Driven only by oil pressure on its ends, this piston doses oil and switches the supply to the next piston in a divider valve.

- Bore: 4 mm. Ports 2 mm wide, measured from the bore's middle: supply at 0, control at ±11.7, delivery at ±16 mm.
- Fixed stops at ±26.3 mm.
- Dose: 0.08 cm³ a full stroke, within 10%.
- At each stop it joins the supply to one control port, and the opposite control port to its delivery port. The other delivery port stays shut.
- It must make at least 85% of its stroke before the supply opens to the next piston.
- Load: up to 241 bar on one end, with the other against its stop.
- Mineral oil filtered to 25 µm; up to 50 °C.
- It is inserted through a threaded hole at the bore's end.
- 5,000 a year.

A 4 mm bore has 12.57 mm² of area, so 0.082 cm³ takes a 6.5 mm stroke. Between stops 52.6 mm apart, that makes the piston 46.1 mm long.

The middle land does the timing. At 7.5 mm it is 1 mm longer than the stroke, so the supply port opens only over the last 0.5 mm, after 92% of the travel. Two necks, 11.2 mm long and 2.6 mm in diameter, join the ports. The end lands reach 1.8 mm past a shut delivery port.

Only the fit seals, so I choose 100Cr6, turned, hardened, ground and matched to its bore with 0.008 mm clearance. Land edges stay sharp because they set the timing. The necks also give the grinding wheel its run-out.

Full pressure pushes with 303 N, or 57 MPa in a neck. A 1 mm cone at each end, 30° to the axis, guides the piston in and lets oil get behind it at the stop.

The model, in build123d:

```python
"""Piston 5T. Three sharp-edged lands and two necks; a cone at each end leads it into the bore and lets the oil behind it."""

from collections import namedtuple
from math import radians, tan
from build123d import *

Thread = namedtuple("Thread", "d pitch core")
PLUG_THREAD = Thread(11.11, 1.27, 9.9)  # 7/16-20 UNF
SMALL_THREAD = Thread(7.94, 0.794, 7.2)  # 5/16-32 UNEF
WIDTH = 76.2
BORE_Y = 3.6
PASSAGE = 2.0
CONTROL_X = 11.7
FEED_X = 23
OPENING, DELIVERY_PORT, END_LAP = 0.5, 16, 1.8  # END_LAP: the least that an end land reaches past its delivery port
PISTON_PLAY, NECK_DEEP, LEAD, LEAD_ANGLE = 0.008, 0.7, 1, 30  # pistons are graded by diameter and matched to their bores
PISTON_BACK = DELIVERY_PORT + PASSAGE / 2 + END_LAP + LEAD  # a piston's tip comes no further in
STROKE_35 = 11.4
STROKE_5 = 6.5
SPOT_DEEP = 0.3
LOW_LONG = 63
Plug = namedtuple("Plug", "name thread ring head high key seat stop floor feed")
END_PLUG = Plug("End plug", PLUG_THREAD, ring=11.5, head=15, high=4.5, key=6.35,
                seat=WIDTH / 2 - SPOT_DEEP, stop=PISTON_BACK + STROKE_35, floor=28, feed=30.5)
SMALL_PLUG = Plug("Small plug", SMALL_THREAD, ring=8.5, head=11.5, high=3.2, key=4,
                  seat=LOW_LONG / 2, stop=PISTON_BACK + STROKE_5, floor=21.8, feed=FEED_X)
SECTION_HIGH = 27
AXIS_Z = 13.5
Size = namedtuple("Size", "name bore stroke plug long high y axis screw", defaults=(END_PLUG, WIDTH, SECTION_HIGH, BORE_Y, AXIS_Z, 31.75))
S5 = Size("5T", bore=4, stroke=STROKE_5, plug=SMALL_PLUG, long=LOW_LONG, high=19, y=4.6, axis=8.5, screw=22.2)


def piston_steps(size):
    """From the piston's middle: the start and end of a neck, and the tip."""
    swing = size.stroke / 2
    return swing + PASSAGE / 2 - OPENING, swing + CONTROL_X, size.plug.stop - swing


size = S5

near, far, tip = piston_steps(size)
land, neck = (size.bore - PISTON_PLAY) / 2, size.bore / 2 - NECK_DEEP
with BuildPart() as piston:
    with BuildSketch(Plane.XZ):
        Polygon((0, 0), (land, 0), (land, near), (neck, near), (neck, far), (land, far), (land, tip - LEAD),
                (land - LEAD * tan(radians(LEAD_ANGLE)), tip), (0, tip), align=None)
    revolve(axis=Axis.Z)
    mirror(about=Plane.XY)

result = piston.part
```
